- A glowing line round the waist of a promotional robot, seen from all sides at close range.
- Lies in a stack between opaque black bands, 175 mm outside and 150 mm inside, flush with them. The lowest of the three rings lies on the pedestal's black lid instead, 390 mm across with the same 150 mm bore.
- Four M4 tie rods clamp the stack. They stand on a 162 mm circle at 45°, 135°, 225° and 315°.
- Light source: a green LED strip 5.6 mm wide and 2 mm thick, bent into a hoop of 149.9 mm outside diameter, shining outward.
- Carries only the clamping of the stack. Dry foyer, wiped clean often.
- Three to a robot, 15 a year.

This ring is a light guide that also has to be a spacer. Green acrylic passes the green light through its 12.5 mm wall and takes a polish, so the outside can match the gloss of the bands.

Cast tube suits the shape. I turn the outside to 175 mm and the bore to 150 mm, then part off each ring. Cutting rings from sheet would throw away the whole middle.

The height is 6 mm, 0.4 mm more than the 5.6 mm strip, so the ring faces the strip over its whole width. The clamped stack never bears on the LEDs, whatever the height, for the strip stands inside the 150 mm bore that ring and bands share. The hoop of 149.9 mm slips into the bore and lies against it.

Four 4.5 mm holes pass the tie rods. On the 162 mm circle they sit almost in the middle of the wall, with 3.75 mm of acrylic inside and 4.25 mm outside.

CAD program (OpenSCAD, mm):

```openscad
// Light ring.

$fn = 256;

CLEAR_M4 = 4.5;  // clearance hole for M4
WAIST_D = 175;
WAIST_BORE = 150;
RING_T = 6;
TIE_R = 81;
TIE_ANGLES = [45, 135, 225, 315];

eps = 0.01;

module waist_ring(t) {
    difference() {
        cylinder(d = WAIST_D, h = t);
        translate([0, 0, -eps])
            cylinder(d = WAIST_BORE, h = t + 2 * eps);
        for (a = TIE_ANGLES)
            rotate([0, 0, a])
                translate([TIE_R, 0, -eps])
                    cylinder(d = CLEAR_M4, h = t + 2 * eps, $fn = 96);
    }
}

waist_ring(RING_T);
```
